- Pivot and gear of one gripper finger: swings 93°, 30 cycles a minute, up to 5.6 N m. 3,000 a year; no nitriding available.
- Datum: mid-length. Both ends are alike.
- Rack: module 1, 20°, pitch line 10 mm from the axis, teeth 9.7 mm long there.
- Gear room: 22.5 mm bore, to ±7.2 mm.
- Seal covers from 7.2 to 11.4 mm, bore 15.7 mm, each with a 15.5 × 1.5 mm O-ring at 8.2 to 10.2 mm.
- Bearings, 15 mm bore, from 11.4 to 16.4 mm, each kept by a 15 × 1 mm retaining ring.
- Finger arms, 15 mm bore, from 17.5 to 25.5 mm, driven by 5 × 5 × 8 mm keys in line with a tooth.
- It goes in endways, through one cover and bearing already fitted.

Twenty teeth of module 1 give the 10 mm pitch radius and a 22 mm gear that clears its room by 0.25 mm. Tooth bending is 563 / (9.7 × 1 × 0.32) = 181 MPa. Case-hardened 16MnCr5 takes that and resists wear.

The shaft is turned, then hobbed. A 17 mm collar beside the gear is smaller than the 17.5 mm tooth root, so the hob runs out over it. The collar also stops on the fitted cover at assembly.

Diameters step down outward: 15.5 mm under the seal, 14.99 mm in the bearing, 14.97 mm in the arm. The O-ring therefore passes key seat and ring groove without touching, then climbs a 20° ramp. The bearing slides on without a press.

The key seats are 10.5 mm long and end at 15 mm, well short of the seal. The centre holes are for grinding. Their mouths are 6.5 mm, which makes the 60° cones 0.75 mm wide and leaves 1.25 mm to the floor of the key seats; 5.3 mm mouths would make cones only 0.15 mm wide, too narrow to carry the shaft true. The M5 threads hold the shaft while it is put in.

The part in build123d (millimetres):

```python
"""Pinion shaft."""

from math import acos, cos, pi, radians, sin, tan
from build123d import *

EDGE = 0.3  # edge break and lead-in of seats
RAMP_ANGLE = 20  # ISO 3601-2 lead-in for a seal; the ramp starts narrower than its O-ring
RAMP_TAPER = 2 * tan(radians(RAMP_ANGLE))  # on the diameter, for each mm of length
DRILL_POINT, CENTRE_ANGLE = 140, 60
SINK = 0.6  # a tapped hole's mouth is this much wider than its thread
M5 = (5, 0.8, 4.2)
SHAFT_ORING = 15.5
LAND_D = SHAFT_ORING  # the shaft's seal land: its ring isn't stretched, and passes clear of key seat and ring groove
MODULE, TEETH, PRESSURE_ANGLE = 1, 20, 20
BACKLASH = 0.05  # off the pinion's teeth and off the rack's
ADDENDUM, DEDENDUM, ROOT_R = MODULE, 1.25 * MODULE, 0.3 * MODULE
PITCH_R, TOOTH_PITCH = MODULE * TEETH / 2, pi * MODULE
GEAR_D, GEAR_W, GEAR_CHAMFER = 2 * (PITCH_R + ADDENDUM), 12, 0.8
BEARING_BORE = 15
FINGER_T = 51
ARM_T = 8
KEY_W = 5
KEY_SEAT_DEPTH = 3
KEY_X = BEARING_BORE / 2 - KEY_SEAT_DEPTH
JOURNAL_D = BEARING_BORE - 0.01  # g6: the inner ring slides on, so no fitting force passes through the balls
SHAFT_END_D = BEARING_BORE - 0.03
COLLAR_D, COLLAR_Y = 17, 7  # stops on the far cover when the shaft is put in
LAND_Y, JOURNAL_RAMP = 10.4, 0.3
JOURNAL_Y = LAND_Y + (LAND_D - JOURNAL_D) / RAMP_TAPER
SHAFT_GROOVE_D = 14.3
SHAFT_GROOVE_W = 1.1
SHAFT_END_Y = FINGER_T / 2 - ARM_T
SHAFT_GROOVE_Y = SHAFT_END_Y - SHAFT_GROOVE_W
KEY_SEAT_L = ARM_T + KEY_W / 2
CENTRE_SINK = 1.5  # tapped centre holes M5, with cones wide enough to grind on and clear of the key seats
CENTRE_THREAD, CENTRE_DRILL = 6, 8.5


def cone_height(d, angle=DRILL_POINT):
    return d / 2 / tan(radians(angle / 2))


def half_section(*corners):
    """Half the section of a round shape about Z, through (diameter, z) corners."""
    with BuildSketch(Plane.XZ) as section:
        Polygon(*[(d / 2, z) for d, z in corners], align=None)
    return section.sketch


def rims(builder, *circles):
    """The round edges about Z at these (diameter, z)."""
    return [edge for edge in builder.edges().filter_by(GeomType.CIRCLE)
            if any(abs(2 * edge.radius - d) < 1e-4 and (edge.arc_center - Vector(0, 0, z)).length < 1e-4 for d, z in circles)]


def tapped_hole(thread, thread_depth, drill_depth, sink=SINK, angle=90):
    """The room of a countersunk, tapped hole that runs down from the origin."""
    major, _, core = thread
    with BuildPart() as hole:
        revolve(half_section((0, 0), (major + sink, 0), (major, -cone_height(sink, angle)), (major, -thread_depth),
                             (core, -thread_depth), (core, -drill_depth), (0, -drill_depth - cone_height(core))), Axis.Z)
    return hole.part


def mouth(at, outward):
    return Plane(origin=at, z_dir=outward).location


def tooth_gap():
    """One involute gap of the pinion, about +X."""
    def involute(angle):
        return tan(angle) - angle

    base_r, root_r, past_tip = PITCH_R * cos(radians(PRESSURE_ANGLE)), PITCH_R - DEDENDUM, GEAR_D / 2 + EDGE
    at_base = (TOOTH_PITCH / 4 + BACKLASH / 2) / PITCH_R - involute(radians(PRESSURE_ANGLE))
    radii = [base_r + (past_tip - base_r) * (k / 6) ** 2 for k in range(7)]
    angles = [at_base + involute(acos(base_r / r)) for r in radii]
    flank = [(r * cos(a), r * sin(a)) for r, a in zip(radii, angles)]
    foot_x, foot_y = root_r * cos(at_base), root_r * sin(at_base)
    with BuildSketch() as gap:
        with BuildLine():
            for s in (-1, 1):
                side = Spline(*[(x, s * y) for x, y in flank])
                Line((foot_x, s * foot_y), side @ 0)
            Line(flank[-1], (flank[-1][0], -flank[-1][1]))
            ThreePointArc((foot_x, -foot_y), (root_r, 0), (foot_x, foot_y))
        make_face()
        fillet(gap.vertices().group_by(Axis.X)[0], ROOT_R)
    return gap.sketch


end = FINGER_T / 2
gap = tooth_gap()
centre = tapped_hole(M5, CENTRE_THREAD, CENTRE_DRILL, CENTRE_SINK, CENTRE_ANGLE)
half = [(GEAR_D, GEAR_W / 2), (COLLAR_D, GEAR_W / 2), (COLLAR_D, COLLAR_Y), (LAND_D, COLLAR_Y), (LAND_D, LAND_Y),
        (JOURNAL_D, JOURNAL_Y), (JOURNAL_D, SHAFT_GROOVE_Y - JOURNAL_RAMP), (JOURNAL_D - JOURNAL_RAMP * RAMP_TAPER, SHAFT_GROOVE_Y),
        (SHAFT_GROOVE_D, SHAFT_GROOVE_Y), (SHAFT_GROOVE_D, SHAFT_END_Y), (SHAFT_END_D, SHAFT_END_Y), (SHAFT_END_D, end), (0, end)]
with BuildPart() as shaft:
    revolve(half_section(*[(d, -z) for d, z in reversed(half)], *half), Axis.Z)
    chamfer(rims(shaft, (SHAFT_END_D, -end), (SHAFT_END_D, end)), EDGE)
    chamfer(rims(shaft, (GEAR_D, -GEAR_W / 2), (GEAR_D, GEAR_W / 2)), GEAR_CHAMFER)
    with BuildSketch():
        with PolarLocations(0, TEETH, start_angle=180 / TEETH):
            add(gap)
    extrude(amount=COLLAR_Y, both=True, mode=Mode.SUBTRACT)
    # Both key seats lie in line with one tooth
    with BuildSketch(Plane.YZ.offset(KEY_X)):
        with Locations((0, -end), (0, end)):
            SlotOverall(2 * KEY_SEAT_L, KEY_W, rotation=90)
    extrude(amount=KEY_W, mode=Mode.SUBTRACT)
    with Locations(*[mouth((0, 0, s * end), (0, 0, s)) for s in (-1, 1)]):
        add(centre, mode=Mode.SUBTRACT)

result = shaft.part
```
